Under the lifting deck of a mobile robot, a lid keeps dirt and fingers out of the electrics, and one fitter takes it off by hand for service. It lies in a shell 712 × 869 mm inside, with 78.5 mm corners. From the shell's centre, M4 threads are at x ±342.5, y 0, ±182 and ±344, and at y ±421, x ±90 and ±267. Four sleeves, 111 × 141.6 mm with 3.5 mm corners, slide up and down through the lid, centred at x ±228, y ±234. Fuses in the middle must stay within reach through a 104 mm hole in the deck above, which a screwed cover closes in use. The deck comes down to 10 mm over the lid, and rises 50 mm from there. 200 lids are needed a year.

The lid carries nothing, so what counts is handling it. In 1.5 mm aluminium it weighs about 2.1 kg; the same sheet in steel would be over 6 kg. It is laser cut from 5052, brushed on all edges because hands hold it there, and powder coated.

Each sleeve's opening is 117 × 147.6 mm with 6.5 mm corners. That leaves an even slit of 3 mm, free for the sleeve to slide and too narrow for a finger. A 104 mm hole in the middle matches the deck's. Left open, it would let in fingers and dirt: with the deck up, the gap over the lid is 60 mm, and a hand can reach the 300 mm from the side to the hole. So a soft rubber plug for a 104 mm hole in 1.5 mm sheet closes it, with lips no more than 3 mm high. A tab in its middle, 8 mm high, stays below the lowered deck; by it the plug is pulled out, folding, through the deck's hole to get at the fuses.

The outline leaves a 0.5 mm seam to the shell. Eighteen 4.5 mm holes sit over the threads, and low button heads stay well below the lowered deck.

CAD program (FreeCAD, mm):

```python
"""Top cover."""

import FreeCAD as App
import Part
from FreeCAD import Vector

SIDES = (-1, 1)
CORNERS = [(a, b) for a in SIDES for b in SIDES]
CLEAR = {3: 3.4, 4: 4.5, 5: 5.5, 6: 6.6, 8: 9, 10: 11}
SHELL_W, SHELL_L, SHELL_R, SKIN = 715, 872, 80, 1.5
SIDE_X, END_Y = SHELL_W / 2, SHELL_L / 2
SEAM = 0.5  # gap between the lid and the shell, all round
DEBURR = 0.3
RIM_INSET, SIDE_SCREWS, END_SCREWS = 15, (-344, -182, 0, 182, 344), (-267, -90, 90, 267)
RIM_SCREWS = [(s * (SIDE_X - RIM_INSET), y) for s in SIDES for y in SIDE_SCREWS] + [(x, s * (END_Y - RIM_INSET)) for s in SIDES for x in END_SCREWS]
JACK_X = 240
JACK_Y = 260
HATCH_OPENING = 104  # as in the deck; closed by a soft rubber plug
PAD_SIZE = (108, 138)
PAD_OFFSET = (-12, -26)
GUARD_R = 3.5
GUARD_PLAY = 0.3
GUARD_SLIT = 3
GUARD_SIZE = (PAD_SIZE[0] + 2 * SKIN, PAD_SIZE[1] + 2 * (SKIN + GUARD_PLAY))
PADS = [(a * (JACK_X + PAD_OFFSET[0]), b * (JACK_Y + PAD_OFFSET[1])) for a, b in CORNERS]
UP = Vector(0, 0, 1)


def cut_plate(outline, thickness, holes=(), broken=0):
    """A plate with through holes, given as (diameter, places); broken: the chamfer round outline and windows."""
    plate = outline.extrude(UP * thickness)
    if broken:
        plate = plate.makeChamfer(broken, [e for e in plate.Edges if e.BoundBox.ZLength < thickness / 2])
    drills = [Part.makeCylinder(d / 2, thickness + 2, Vector(x, y, -1)) for d, places in holes for x, y in places]
    return plate.cut(drills) if drills else plate


def rounded_rectangle(w, l, r):
    x, y = w / 2 - r, l / 2 - r
    centres = [(x, y), (-x, y), (-x, -y), (x, -y)]
    arcs = [Part.makeCircle(r, Vector(cx, cy, 0), UP, 90 * i, 90 * (i + 1)) for i, (cx, cy) in enumerate(centres)]
    edges = []
    for i, arc in enumerate(arcs):
        following = arcs[(i + 1) % 4]
        edges += [arc, Part.makeLine(arc.Vertexes[-1].Point, following.Vertexes[0].Point)]
    return Part.Face(Part.Wire(edges))


def lid_outline(gap):
    inset = SKIN + gap
    return rounded_rectangle(SHELL_W - 2 * inset, SHELL_L - 2 * inset, SHELL_R - inset)


broken = DEBURR

window = rounded_rectangle(*[size + 2 * GUARD_SLIT for size in GUARD_SIZE], GUARD_R + GUARD_SLIT)
openings = [window.translated(Vector(x, y, 0)) for x, y in PADS]
openings.append(Part.Face(Part.Wire(Part.makeCircle(HATCH_OPENING / 2))))
outline = lid_outline(SEAM).cut(openings).Faces[0]

result = cut_plate(outline, SKIN, [(CLEAR[4], RIM_SCREWS)], broken=broken)
Part.show(result)
```
